The last link of a small robot arm swings between two prongs 68 apart and holds the tool's drive. Datum: the bend axis, y along it, x toward the tool.

- At y 30, a reducer output 40 across: six M4 threads on 27, a 3 mm dowel standing out 4 at radius 15.
- Opposite, at y −32, a hollow journal: 38 mm pilot, flange 56, M3 screws at radius 23.5, at 30, 150, 210 and 330°.
- At x 64, a gearbox 64 square: spigot 58 × 2, M4 screws at ±27. Its motor, 40 square, reaches back to x −25. Two leads leave its side toward the journal near the rear, and go in ahead of it.
- A 5 mm gauge pin finds zero from the journal's side at x −34.

The tool face, at x 107, bears 120 N; J5 peaks at 23 N m. Sixty yearly.

The body is 64 wide, which leaves 2 mm to each prong, and 64 high to match the gearbox. Its back is rounded to a radius of 45 about the bend axis.

The motor's room is 46 × 50 and ends at x −28, 3 mm behind the motor. That leaves 7 mm of wall to the reducer's face and 9 mm to the journal's. The room's corners are R8.5: a sharp corner would leave only 2.5 mm beside the gearbox's M4 threads, and this leaves nearly 6. A round groove toward the journal gives the leads a place to lie as the motor slides in; at its bottom, 3.5 mm of the journal's wall is left.

The reducer's six screws go in from inside. A key reaches them through the 38 mm journal hole opposite, since their heads span less than 35. Low button heads keep clear of the motor. The dowel has a radial slot, so the 40 mm seat alone centres.

All seats lie on two crossing axes and are bored in one block of 6061-T6 on the mill.

The part in build123d (millimetres):

```python
"""Wrist body."""

import math
from collections import namedtuple
from build123d import *

def polar(radius, angle, at=(0, 0)):
    return at[0] + radius * math.cos(math.radians(angle)), at[1] + radius * math.sin(math.radians(angle))


def ring(circle, count, first=0, at=(0, 0)):
    return [polar(circle / 2, first + 360 * k / count, at) for k in range(count)]


def grid(us, vs):
    return [(u, v) for u in us for v in vs]


PITCH = {3: 0.5, 4: 0.7, 5: 0.8, 6: 1, 8: 1.25, 10: 1.5}
TAP_DRILL = {3: 2.5, 4: 3.3, 5: 4.2, 6: 5, 8: 6.8, 10: 8.5}
CLEARANCE = {3: 3.4, 4: 4.5, 5: 5.5, 6: 6.6, 8: 9, 10: 11}
COUNTERBORE = {3: 6.5, 4: 8, 5: 10, 6: 11, 8: 15, 10: 18}
LEAD_IN = 0.5
DOWEL_SLOT = 1
ZERO_PIN = 5                                                 # a gauge pin through two reamed holes, one in the prong and one here, finds the bend's zero
Reducer = namedtuple("Reducer", "output body flange front back spigot end circle count screw out_circle out_count out_screw seal pin")
Pin = namedtuple("Pin", "d length radius angle")             # the dowel that clocks an output, and shares its torque with the screws
ELBOW_GEAR = Reducer(62, 86, 107, 36, 48, 67, 52, 96, 10, 5, 40, 8, 6, 75, Pin(6, 16, 25.5, 22.5))
BEND_GEAR = Reducer(40, 62, 80, 14, 22, 56, 26, 71, 8, 3, 27, 6, 4, None, Pin(3, 8, 15, 0))
PIN_ROOM = 0.5


def output_holes(gear, at=(0, 0)):
    return ring(gear.out_circle, gear.out_count, 0 if gear is ELBOW_GEAR else 180 / gear.out_count, at)


def pin_hole(pin, at=(0, 0), hand=1):
    return [polar(pin.radius, hand * pin.angle, at)]


BEND_OUTPUT_Y = 30
BEND_ZERO = (-34, 0)
WRIST_HALF, WRIST_FRONT, WRIST_BACK, WRIST_EDGE = 32, 64, 45, 2
WRIST_ROOM, WRIST_ROOM_END = (46, 50, 8.5), -28
LEAD_GROOVE, LEAD_GROOVE_Y = 17, -20                         # the tool motor's leads lie in it as the motor slides in
TRUNNION_PILOT = 38
TRUNNION_SCREWS = [polar(23.5, a) for a in (30, 150, 210, 330)]
GEARBOX_SPIGOT = (58, 2)
GEARBOX_SCREWS = grid((-27, 27), (-27, 27))
SECTION = {"X": Plane.YZ, "Y": Plane.XZ, "Z": Plane.XY}       # outlines lie in (y, z), (x, z) and (x, y)
WAY = {"X": Vector(1, 0, 0), "Y": Vector(0, 1, 0), "Z": Vector(0, 0, 1)}
CUT = Mode.SUBTRACT


def outline(corners):
    """A polygon of (u, v) or (u, v, corner radius)."""
    with BuildSketch() as sketch:
        with BuildLine():
            Polyline(*(corner[:2] for corner in corners), close=True)
        make_face()
        for u, v, *radius in corners:
            if radius:
                fillet(sketch.vertices().sort_by_distance((u, v, 0))[0], radius[0])
    return sketch.sketch


def disc(diameter, at=(0, 0)):
    with BuildSketch() as sketch, Locations(at):
        Circle(diameter / 2)
    return sketch.sketch


def block(us, vs, radius=0):
    """A rectangle between two values each way."""
    return outline([(u, v, radius) if radius else (u, v) for u, v in ((us[0], vs[0]), (us[1], vs[0]), (us[1], vs[1]), (us[0], vs[1]))])


def panel(width, height, radius=0, at=(0, 0)):
    return block((at[0] - width / 2, at[0] + width / 2), (at[1] - height / 2, at[1] + height / 2), radius)


def oblong(length, width, at=(0, 0), turn=0):
    with BuildSketch() as sketch, Locations(at):
        SlotOverall(length, width, rotation=turn)
    return sketch.sketch


def corners_of(region):
    """The sharp corners of a face, as (vertex, True if it is an outside corner)."""
    for vertex in region.vertices():
        spot = Vector(vertex)
        legs = [e.tangent_at(end) * (1 - 2 * end) for e in region.edges() for end in (0, 1) if (e @ end - spot).length < 1e-4]
        between = legs[0] + legs[1]
        if between.length > 0.05:
            yield vertex, region.is_inside(spot + between.normalized() * 0.05)


def merged(*outlines, less=(), within=None, inside=0, outside=0):
    """Outlines joined, trimmed, and rounded at their inside and outside corners."""
    with BuildSketch() as sketch:
        for shape in outlines:
            add(shape)
        for shape in less:
            add(shape, mode=CUT)
        if within:
            add(within, mode=Mode.INTERSECT)
        for radius, kind in ((inside, False), (outside, True)):
            sharp = [v for region in sketch.faces() for v, convex in corners_of(region) if convex == kind] if radius else []
            if sharp:
                fillet(sharp, radius)
    return sketch.sketch


def laid(shape, axis, at):
    return Pos(WAY[axis] * at) * (SECTION[axis] * shape)


def slab(shape, axis, start, end, mode=Mode.ADD):
    """Extrudes an outline along X, Y or Z, from start to end."""
    extrude(laid(shape, axis, start), amount=abs(end - start), dir=WAY[axis] * math.copysign(1, end - start), mode=mode)


def rim(part, axis, at):
    """The outer edges of the flat faces at that height."""
    flat = [f for f in part.faces().filter_by(SECTION[axis]) if abs(f.center().dot(WAY[axis]) - at) < 1e-4]
    return [edge for f in flat for edge in f.outer_wire().edges()]


def edged(shape, axis, start, end, bevel=0, radius=0, both=False):
    """A slab whose far end, or both, is chamfered or rounded."""
    with BuildPart() as part:
        slab(shape, axis, start, end)
        edges = rim(part, axis, end) + (rim(part, axis, start) if both else [])
        if bevel:
            chamfer(edges, bevel)
        else:
            fillet(edges, radius)
    return part.part


def on(side, at, points=((0, 0),)):
    """Places on a face that looks toward side ("+Z", "-Y", ...), their z out of the metal."""
    sign, axis = int(side[0] + "1"), side[1]
    plane = SECTION[axis]
    return [Plane(plane.from_local_coords(p[:2]) + WAY[axis] * at, plane.x_dir, WAY[axis] * sign).location for p in points]


def drilled(places, diameter, depth):
    with Locations(*places):
        Cylinder(diameter / 2, depth, align=(Align.CENTER, Align.CENTER, Align.MAX), mode=CUT)


def seat(places, diameter, depth):
    """A bored seat with its lead-in."""
    drilled(places, diameter, depth)
    with Locations(*places):
        Cone(diameter / 2, diameter / 2 + LEAD_IN, LEAD_IN, align=(Align.CENTER, Align.CENTER, Align.MAX), mode=CUT)


def tapped(places, size, depth, through=False):
    """A thread at its major diameter; a blind one is drilled three pitches deeper."""
    drilled(places, size, depth)
    if not through:
        drilled(places, TAP_DRILL[size], depth + 3 * PITCH[size])


def bolted(places, size, depth, head=0):
    """A clearance hole, counterbored for the head."""
    drilled(places, CLEARANCE[size], depth)
    if head:
        drilled(places, COUNTERBORE[size], head)


def dowel_slot(side, at, middle, diameter, depth, turn=0):
    """A slot of the dowel's width, H8, that points at the pilot, so their distance is free."""
    slab(oblong(diameter + DOWEL_SLOT, diameter, middle, turn), side[1], at, at - int(side[0] + "1") * depth, CUT)


def pin_seat(side, at, pin, axis=(0, 0), hand=1):
    """A link's slot for the dowel that stands in a reducer's output."""
    dowel_slot(side, at, *pin_hole(pin, axis, hand), pin.d, pin.length / 2 + PIN_ROOM, hand * pin.angle)


half, face = WRIST_HALF, WRIST_FRONT
side = merged(disc(2 * WRIST_BACK), block((0, 2 * face), (-half, half)), within=block((-face, 2 * face), (-half, half)), outside=WRIST_EDGE + 1)
with BuildPart() as wrist:
    add(edged(side, "Y", -half, half, bevel=WRIST_EDGE, both=True))
    slab(panel(2 * face, 2 * face), "X", face, 2 * face, CUT)
    # the tool motor's room, and the seats of gearbox, reducer and trunnion
    slab(merged(panel(*WRIST_ROOM), disc(LEAD_GROOVE, (LEAD_GROOVE_Y, 0))), "X", WRIST_ROOM_END, face, CUT)
    seat(on("+X", face), GEARBOX_SPIGOT[0], GEARBOX_SPIGOT[1] + 0.5)
    tapped(on("+X", face, GEARBOX_SCREWS), 4, 9)
    wall = half - WRIST_ROOM[0] / 2
    seat(on("+Y", half), BEND_GEAR.output, half - BEND_OUTPUT_Y)
    bolted(on("+Y", half, output_holes(BEND_GEAR)), BEND_GEAR.out_screw, wall)
    pin_seat("+Y", BEND_OUTPUT_Y, BEND_GEAR.pin)
    seat(on("-Y", -half), TRUNNION_PILOT, wall + 1)
    tapped(on("-Y", -half, TRUNNION_SCREWS), 3, wall, through=True)
    drilled(on("-Y", -half, [BEND_ZERO]), ZERO_PIN, 2 * ZERO_PIN)

result = wrist.part
```
